A patrol robot has a watertight welded aluminium hull under an 8 mm deck plate. A hatch of 150 x 564 mm takes the middle out of that plate. Two lengthwise members, one on each side of the hatch, must give the stiffness back.

- Length between the front cross beam and the rear wall: 688 mm. Both ends are welded all round against them. The rear wall has an M4 through hole for a screw of the battery's door. It opens into the member, 12 mm from the inner face and 15 mm below the deck.
- The deck lies on top. The belly tub's walls meet the underside 50 mm below the deck.
- The inner face stands 76 mm from the robot's middle and carries a welded battery guide. Swinging wheel guards leave room out to 120 mm.
- Two cross arms, 25 mm wide and 50 mm high, are welded to the outer face, 188.5 and 427.5 mm from the front end.
- Load: 1,000 N at mid-span between wheels 500 mm apart.
- 240 a year, coated with the hull.

The member is straight, with square ends and flat sides to weld to, so stock rectangular tube does the job and only has to be sawn. I take 6063-T6, which welds well to the rest of the hull.

The 50 mm height is set by deck and tub. A width of 30 mm and a wall of 3 mm give a section modulus of about 5,700 mm³. The load bends it with 1,000 × 500 / 4 = 125 N m, so the stress is 22 MPa. That is low enough to stand the softening beside the welds. The sag is about 0.3 mm.

Both ends are welded all round, so the air inside heats up and would blow through the last bead if it had no way out. The door screw's M4 hole in the rear wall is that way out, drilled to its 3.3 mm core before the wall is welded on. The tube itself has no hole. A 3 mm vent in its inner wall, 12 mm below the top, would let the air out just as well, but it would open into the dry hull. Rain that creeps in along the screw's thread would lie on the tube's floor, 35 mm below the vent, and each time the hull cools it would draw damp air from there. With the inner wall whole, that rain gets no further than the tube.

CAD program (build123d, mm):

```python
"""Rail. The origin is the middle of the underside; y runs along the rail, z up to the deck, and -x looks toward the robot's middle."""

from build123d import *

RAIL = (30, 50, 3)
BEAM = (25, 50, 3)
NOSE_Y = 333
TAIL_Y = 386
BULKHEAD_T = 6
RAIL_Y = (BEAM[0] - NOSE_Y, TAIL_Y - BULKHEAD_T)
UP = (Align.CENTER, Align.CENTER, Align.MIN)


def box_tube(size, length):
    with BuildPart() as tube:
        Box(size[0], length, size[1], align=UP)
        with Locations((0, 0, size[2])):
            Box(size[0] - 2 * size[2], length, size[1] - 2 * size[2], align=UP, mode=Mode.SUBTRACT)
    return tube.part


result = box_tube(RAIL, RAIL_Y[1] - RAIL_Y[0])  # the door screw's hole in the rear wall vents it while it is welded
```
